Holds eight lenses between a tube block and a circuit board, and keeps light from passing between the channels. Datum: z = 0 on the block's face, positive toward the board; y = 0 on the row of channels, pitch 9 mm.
- Block: slot 72 x 7.4 mm with 1.5 mm corners. In it lies a filter, outer face at z = -3.8, then a 1 mm foam to be squeezed to 0.7, with 3.4 mm holes. M2 threads at x = 0 and ±27, y = -7.5. A flange juts out from y = 4.9.
- Lenses: glass, 5 mm across, 1.2 mm at the edge, with a crown of 0.84 mm toward the block. They are to lie dry.
- Board: near face at z = 6, screwed through to the block's threads. A second 1 mm foam, also squeezed to 0.7, seals against it.
- 3,000 a year.

Stray light is the enemy, so the holder is black PC-ABS, moulded with the parting on the face that meets the block.

A tongue, 71.6 x 7.2 mm, enters the slot with 0.1 to 0.2 mm round it and ends at z = -3.1, where it squeezes the filter's foam to 0.7 mm. Each lens drops into a 5.1 mm seat 1.7 mm deep. Its crown stands 0.34 mm into the foam's hole, so the foam keeps it in without glue. Behind it is a 4 mm aperture.

Toward the board, each channel has its own cell, 6.6 x 5 mm, with 2.4 mm of plastic to the next. The cells end at z = 5.3, which squeezes the second foam by 0.3 mm.

Three posts, 5.6 mm across, stand up to z = 6 and carry the board, so the screws clamp plastic and not foam. Ribs tie them to the cells. The plate stops at y = 4.6, clear of the flange.

The part in FreeCAD (millimetres):

```python
"""Lens holder. Lies on the block with z = 0; its tongue shuts the filter's slot to light, and eight dark cells keep the channels apart."""

import FreeCAD as App
import Part
from FreeCAD import Vector
from math import radians, tan

DRAFT = 0.5  # degrees, on the outer walls, posts, ribs and screw holes; the cells have 1
SLOPE = tan(radians(DRAFT))
TUBES = 8
PITCH = 9
SQUEEZED = 0.7  # what is left of a foam gasket's thickness
SLOT_R = 1.5
SLOT_DEPTH = 5.5
M2_HOLE = 2.4
FILTER_T = 1
LENS_D = 5
GASKET_L = 71.6
GASKET_T = 1
FILTER_Z = SQUEEZED * GASKET_T - SLOT_DEPTH
TONGUE_Z = FILTER_Z + FILTER_T + SQUEEZED * GASKET_T
LENS_Z = TONGUE_Z + 1.7  # its crown enters the gasket's hole, whose edge holds it
HOLDER_L, HOLDER_EDGES, HOLDER_T, TONGUE_W = 74, (-10.5, 4.6), 2.4, 7.2
CELL_L, CELL_W, APERTURE, POST_D, STAND_OFF = 6.6, 5, 4, 5.6, 6
FIX_OFF, FIX_X = 7.5, (-27, 0, 27)
FIXINGS = [(x, -FIX_OFF) for x in FIX_X]


def rounded_rectangle(length, width, radius, z):
    """Wire centred on the z axis."""
    x, y = length / 2 - radius, width / 2 - radius
    centres = [(x, y), (-x, y), (-x, -y), (x, -y)]
    arcs = [
        Part.makeCircle(radius, Vector(cx, cy, z), Vector(0, 0, 1), 90 * i, 90 * (i + 1))
        for i, (cx, cy) in enumerate(centres)
    ]
    edges = []
    for i, arc in enumerate(arcs):
        following = arcs[(i + 1) % 4]
        edges += [arc, Part.makeLine(arc.Vertexes[-1].Point, following.Vertexes[0].Point)]
    return Part.Wire(edges)


def tapered_block(length, width, radius, height, slope=SLOPE):
    """Rounded block from z = 0 to height, which may be negative; it narrows away from z = 0."""
    inset = abs(height) * slope
    start = rounded_rectangle(length, width, radius, 0)
    end = rounded_rectangle(length - 2 * inset, width - 2 * inset, radius - inset, height)
    return Part.makeLoft([start, end], True, True)


low, high = HOLDER_EDGES
cells = STAND_OFF - SQUEEZED * GASKET_T

plate = tapered_block(HOLDER_L, high - low, 1.5, HOLDER_T)
plate.translate(Vector(0, (low + high) / 2, 0))
rim = tapered_block(GASKET_L, TONGUE_W, SLOT_R, cells)
tongue = tapered_block(GASKET_L, TONGUE_W, SLOT_R, TONGUE_Z)
tongue = tongue.makeChamfer(0.2, [e for e in tongue.Edges if e.BoundBox.ZMax < TONGUE_Z + 0.01])

post_h = STAND_OFF - HOLDER_T
posts = [
    Part.makeCone(POST_D / 2, POST_D / 2 - post_h * SLOPE, post_h, Vector(x, y, HOLDER_T))
    for x, y in FIXINGS
]

# ribs from the posts to the cells
rib_l = FIX_OFF - CELL_W / 2 - 0.3
rib_h = cells - HOLDER_T - 0.5
sections = []
for z, inset in ((HOLDER_T, 0), (HOLDER_T + rib_h, rib_h * SLOPE)):
    half = HOLDER_T / 2 - inset
    near, far = inset, rib_l - inset
    sections.append(Part.makePolygon([
        Vector(-half, near, z),
        Vector(half, near, z),
        Vector(half, far, z),
        Vector(-half, far, z),
        Vector(-half, near, z),
    ]))
rib = Part.makeLoft(sections, True, True)
ribs = [rib.translated(Vector(x, y, 0)) for x, y in FIXINGS]

holder = plate.multiFuse([rim, tongue] + posts + ribs).removeSplitter()

cuts = []
cell = tapered_block(CELL_L, CELL_W, 1.5, -cells, tan(radians(1)))
for i in range(TUBES):
    x = (i - (TUBES - 1) / 2) * PITCH
    cuts.append(cell.translated(Vector(x, 0, cells)))
    cuts.append(Part.makeCylinder(APERTURE / 2, -LENS_Z, Vector(x, 0, LENS_Z)))
    cuts.append(Part.makeCylinder(LENS_D / 2 + 0.05, LENS_Z - TONGUE_Z, Vector(x, 0, TONGUE_Z)))
for x, y in FIXINGS:
    cuts.append(Part.makeCone(M2_HOLE / 2 + STAND_OFF * SLOPE, M2_HOLE / 2, STAND_OFF, Vector(x, y, 0)))

result = holder.cut(cuts).removeSplitter()
Part.show(result)
```
